Four 60 mm mecanum wheels carry a small vehicle. Each wheel consists of two of these parts, set back to back at its middle plane, with eight slanted rollers between them. Datum: wheel axis and middle plane.

- Roller ends are 6.2 mm balls, centred 25.4 mm from the axis, 12.5 mm from the middle plane and 45 degrees apart. Each roller runs to the neighbouring position on the other half, clockwise or anticlockwise by wheel.
- Rollers come within 16.9 mm of the axis at the middle plane.
- A worn roller must come out by hand at the rim.
- A hub with a 25 mm disc, an 8 mm stem and two 3 mm pins, 19 mm apart, clamps both halves. Together they are 3 mm thick there. Its nut, 21 mm across and 14.5 mm high, lies on the other side.
- Stay within 29 mm radius and 17 mm from the middle plane.
- One ball may carry 6 N.
- 8,000 a year, for wheels of both hands.

One shape can serve both halves and both hands if its seats line up when it is turned over. So the eight seats lie symmetrically to the line through the driving pins, and only the way the rollers are laid in sets the hand.

The seats must spring and the clamped web must not crack, so I mould the part in PA6. Each seat is a 6.5 mm cup with a mouth of 5.7 mm towards the rim. A 1.2 mm slit lets both lips give 0.25 mm as a ball snaps through.

A drum of 15.4 mm radius leaves 1.5 mm to the rollers. Its outer side is a dish, which takes either the hub's disc or the nut. The web is 1.5 mm thick, half of the clamped 3 mm.

Four dowels, 0.1 mm oversize, press into four holes of the other half. The wheel thus stays whole when its hub is off. The lobed rim ends at 28 mm radius, clear of the floor.

CAD program (FreeCAD, mm):

```python
"""Wheel flange."""

import math
import FreeCAD as App
import Part
from FreeCAD import Vector

GRID = 15
EDGE = 0.3
ROLLERS, BALL_CIRCLE, BALL_SPAN = 8, 25.4, 25
ROLLER_STEP = 360 / ROLLERS
SEAT_D = 6.5
SEAT_MOUTH = 5.7
SEAT_WALL = 1.25
SEAT_REACH = 1.1
FLANGE_H, FLANGE_T, WEB_T = 16.3, 2.2, 1.5
LOBE_R, NOTCH_R, SLIT_W, SLIT_R = 28, 26.3, 1.2, 20.5
DISH_FLOOR, DISH_MOUTH, DRUM_R = 13.2, 17.5, 15.4
PIN_CIRCLE, DRIVE_PIN, DOWEL_D, DOWEL_GRIP, DOWEL_ANGLES = 9.5, 3, 2.5, 0.1, (36, 108, 216, 288)
STEM_D = 8
Z = Vector(0, 0, 1)


def rod(at, along, d, length, end_d=None):
    """A cylinder, or a cone if its far end has another diameter."""
    if end_d:
        return Part.makeCone(d / 2, end_d / 2, length, at, along)
    return Part.makeCylinder(d / 2, length, at, along)


def polar(radius, degrees):
    return radius * math.cos(math.radians(degrees)), radius * math.sin(math.radians(degrees))


def around(shape):
    """A copy of the shape for each roller."""
    return [shape.rotated(Vector(0, 0, 0), Z, k * ROLLER_STEP) for k in range(ROLLERS)]


def turned(outline):
    """A solid of revolution. An arc tangent to the last side closes its outline."""
    points = [Vector(x, 0, z) for x, z in outline]
    start, end = points[-1], points[0]
    tangent = (start - points[-2]).normalize()
    chord = (end - start).normalize()
    reach = start.distanceToPoint(end) / (2 * (1 + tangent.dot(chord)))
    arc = Part.Arc(start, start + (tangent + chord) * reach, end).toShape()
    wire = Part.Wire(Part.makePolygon(points).Edges + [arc])
    return Part.Face(wire).revolve(Vector(0, 0, 0), Z, 360)


def drive_holes(z, depth):
    return [rod(Vector(x, 0, z), Z, DRIVE_PIN + 0.2, depth) for x in (-PIN_CIRCLE, PIN_CIRCLE)]


def dish():
    """The hollow of a wheel flange, which holds the hub or its nut."""
    return turned([(DISH_MOUTH, FLANGE_H), (0, FLANGE_H), (0, WEB_T), (DISH_FLOOR, WEB_T), (DISH_FLOOR + 0.8, FLANGE_H - 6)])


def ball_seat():
    """A cup for a roller's ball, open to the other flange. Two lips keep it from the rim; the slit lets them give by 0.25 each."""
    centre = Vector(BALL_CIRCLE, 0, BALL_SPAN / 2)
    crown = Part.makeSphere(SEAT_D / 2, Vector(0, 0, 0), Z, 0, 90, 360)
    cup = Part.makeCylinder(SEAT_D / 2, 2 * SEAT_REACH, Vector(0, 0, -2 * SEAT_REACH))
    r = SEAT_MOUTH / 2
    arch = Part.Arc(Vector(0, r, 0), Vector(0, 0, r), Vector(0, -r, 0)).toShape()
    sides = Part.makePolygon([Vector(0, -r, 0), Vector(0, -r, -r), Vector(0, r, -r), Vector(0, r, 0)])
    mouth = Part.Face(Part.Wire([arch] + sides.Edges)).extrude(Vector(SEAT_D, 0, 0))
    return crown.fuse(cup).fuse(mouth).removeSplitter().translated(centre)


def make_wheel_flange():
    """Half a wheel, from its middle plane outward. Two alike make a wheel of either hand."""
    under, turns = FLANGE_H - FLANGE_T, [k * ROLLER_STEP for k in range(ROLLERS)]
    drum = turned([(SLIT_R - 1, under), (0, under), (0, 0), (DRUM_R, 0), (DRUM_R + 0.8, under - 5.5)])

    lobes = [
        Part.Arc(
            Vector(*polar(NOTCH_R, turn), under),
            Vector(*polar(LOBE_R, turn + ROLLER_STEP / 2), under),
            Vector(*polar(NOTCH_R, turn + ROLLER_STEP), under),
        ).toShape()
        for turn in turns
    ]
    plate = Part.Face(Part.Wire(lobes)).extrude(Vector(0, 0, FLANGE_T))

    pad_r, pad_z = SEAT_D / 2 + SEAT_WALL, BALL_SPAN / 2 - SEAT_REACH
    pad_h = FLANGE_H - BALL_SPAN / 2 + SEAT_REACH - 1
    pad = Part.makeCylinder(pad_r, pad_h, Vector(BALL_CIRCLE, 0, pad_z))
    pad = pad.common(Part.makeBox(LOBE_R - 0.4, 4 * pad_r, pad_h, Vector(0, -2 * pad_r, pad_z)))

    flange = drum.fuse(plate).multiFuse(around(pad)).removeSplitter()
    flange = flange.cut(dish())
    flange = flange.cut(around(ball_seat()))
    slit = Part.makeBox(GRID, SLIT_W, FLANGE_H, Vector(SLIT_R, -SLIT_W / 2, 0))
    flange = flange.cut(around(slit))
    flange = flange.cut([rod(Vector(0, 0, 0), Z, STEM_D + 0.2, WEB_T), *drive_holes(0, WEB_T)])

    dowels, holes = [], []
    for turn in DOWEL_ANGLES:  # the dowels of each flange are pressed into the holes of the other
        dowels.append(rod(Vector(*polar(PIN_CIRCLE, turn), 0), -Z, DOWEL_D + DOWEL_GRIP, WEB_T - EDGE))
        dowels.append(rod(Vector(*polar(PIN_CIRCLE, turn), EDGE - WEB_T), -Z, DOWEL_D + DOWEL_GRIP, EDGE, DOWEL_D - EDGE))
        holes.append(rod(Vector(*polar(PIN_CIRCLE, -turn), 0), Z, DOWEL_D, WEB_T))
    return flange.cut(holes).multiFuse(dowels).removeSplitter()


result = make_wheel_flange()
Part.show(result)
```
